In a robot vacuum, the removable dirt bin stands over the suction mouth in the floor of the base. The joint between them must hold 1,600 Pa.

The mouth is 80 × 14 mm with 2 mm corner radii. Round it, the floor has a flat-bottomed recess for the seal, 90.4 × 24.4 mm with 7.2 mm corners and 0.8 mm deep. The bin carries a sealing bead, 1 mm wide, whose middle runs 2.5 mm outside the mouth's edge. With the bin seated, the bead stops 1.4 mm above the recess's bottom.

Only the bin's weight closes the joint, so the seal may push back with 1.2 N at most. The bin is lifted out and replaced after most runs, and the seal must stay on the base. Dust and hair pass through the mouth. 50,000 a year.

With so little closing force, rubber is out, and I choose soft polyurethane foam that gives 5 kPa at 30% compression. At 2 mm thick, the bead presses it by 0.6 mm, exactly that 30%. The bead's line is about 200 mm long and 1 mm wide, so the push is 200 mm² × 5 kPa = 1.0 N, inside the limit.

The ring's inner edge matches the mouth, so no step catches hair. It is 5 mm wide all round, which puts the bead on its middle with 2 mm of foam to either side. A bin that lands slightly off still seals, and there is enough area for adhesive. Outside it measures 90 × 24 mm with 7 mm corners and fits the recess with 0.2 mm to spare all round.

The shape is a plain flat ring, so a rule die cuts it from self-adhesive sheet. The backing keeps it on the base when the bin is lifted.

CAD program (OpenSCAD, mm):

```openscad
// Inlet gasket: its glued face is z = 0, and the mouth's middle lies at x = 0, y = 19.

$fn = 96;

MOUTH_Y = 19;
MOUTH_L = 80;
MOUTH_W = 14;
MOUTH_R = 2;
LAND = 5;
GASKET_T = 2;

module gasket_plan(y, width, land) {
    translate([0, y])
        offset(r = MOUTH_R + land)
            square([MOUTH_L - 2 * MOUTH_R, width - 2 * MOUTH_R], center = true);
}

module gasket(y, width, land) {
    linear_extrude(GASKET_T)
        difference() {
            gasket_plan(y, width, land);
            gasket_plan(y, width, 0);
        }
}

gasket(MOUTH_Y, MOUTH_W, LAND);
```
